Please draw the tail blade of a 3 m helium dolphin. It beats ±30° at up to 1 Hz and gives all the thrust, so it should bend behind the stroke, as a real tail does. A stalled drive can load it with 2.3 N.

Datum: the centre line at the blade's front edge; x aft, y sideways. The beat axis lies 126 mm ahead.

- A round fabric sleeve covers the tail. At blade level its half-width is 104 at x -76 and 77 at x 0. The blade must clear it.
- Carbon ribs, 1.4 mm square, are glued on top from y ±4: 255 long from x 12 at 89° to the centre line, 350 long from x 40 at 77°.
- Four carbon battens, 1 × 0.5 × 220 mm, must lie flush, on edge. They start at x 4, y ±100, at 28°, and at x 6, y ±245, at 35°.
- A nylon root piece sits on top between the ribs.

Room: 1 m of span, 300 mm aft. It may touch people. 30 a year.

Thrust at slow speed wants area, and a tail far behind the balance point wants low weight. One sheet of 1 mm foam gives about 0.17 m² and stays soft if it touches someone.

- The span is 0.86 m. The leading edges sweep back and the tips end 255 mm aft, with a notch in the middle of the trailing edge, as on a dolphin.
- In front the blade is cut out round the sleeve, 160 mm wide at x 0 and 216 mm at x -76. That clears the fabric by 3 to 4 mm a side.
- The ribs hold the front part nearly flat. Behind them only foam and battens carry the load, so the rear bends with each stroke.
- Four slots of 220.3 × 0.8 mm go through the sheet. A batten 1 mm high fills the foam's thickness, so it lies flush and passes under the ribs. The 0.3 mm of play is for glue.

A knife cuts outline and slots in one run; 30 a year need no die. How far the blade bends must be tested.

The model, in build123d:

```python
"""Flukes. u runs aft and v sideways, from an origin on the centre line 82 mm ahead of the brief's datum; z = 0 is the middle of the foam."""

import math
from build123d import *

LEFT, RIGHT = -1, 1
FOAM = 1
GLUE_PLAY = 0.3
FLUKE_LEAD = [(6, 108), (14, 135), (41, 203), (96, 279), (150, 337), (222, 386), (283, 419), (320, 431), (334, 420)]
FLUKE_TRAIL = [(328, 375), (301, 305), (290, 215), (292, 112), (291, 38), (266, 0)]
FLUKE_ROOT = 82
FLUKE_ROOT_V = 80
BATTENS, BATTEN_LONG, BATTEN_THICK = (((86, 100), 28), ((88, 245), 35)), 220, 0.5  # start, angle from u


def polar(length, angle, start=(0, 0)):
    return start[0] + length * math.cos(math.radians(angle)), start[1] + length * math.sin(math.radians(angle))


BATTEN_PLACES = [Pos(*polar(BATTEN_LONG / 2, side * angle, (u, side * v))) * Rot(0, 0, side * angle) for side in (LEFT, RIGHT) for (u, v), angle in BATTENS]

with BuildPart() as part:
    with BuildSketch():
        with BuildLine():
            for side in (LEFT, RIGHT):
                Spline(*((u, side * v) for u, v in FLUKE_LEAD + FLUKE_TRAIL))
            u, v = FLUKE_LEAD[0]
            Polyline((u, -v), (FLUKE_ROOT, -FLUKE_ROOT_V), (FLUKE_ROOT, FLUKE_ROOT_V), (u, v))
        make_face()
        with Locations(*BATTEN_PLACES):
            Rectangle(BATTEN_LONG + GLUE_PLAY, BATTEN_THICK + GLUE_PLAY, mode=Mode.SUBTRACT)
    extrude(amount=FOAM / 2, both=True)

result = part.part
```
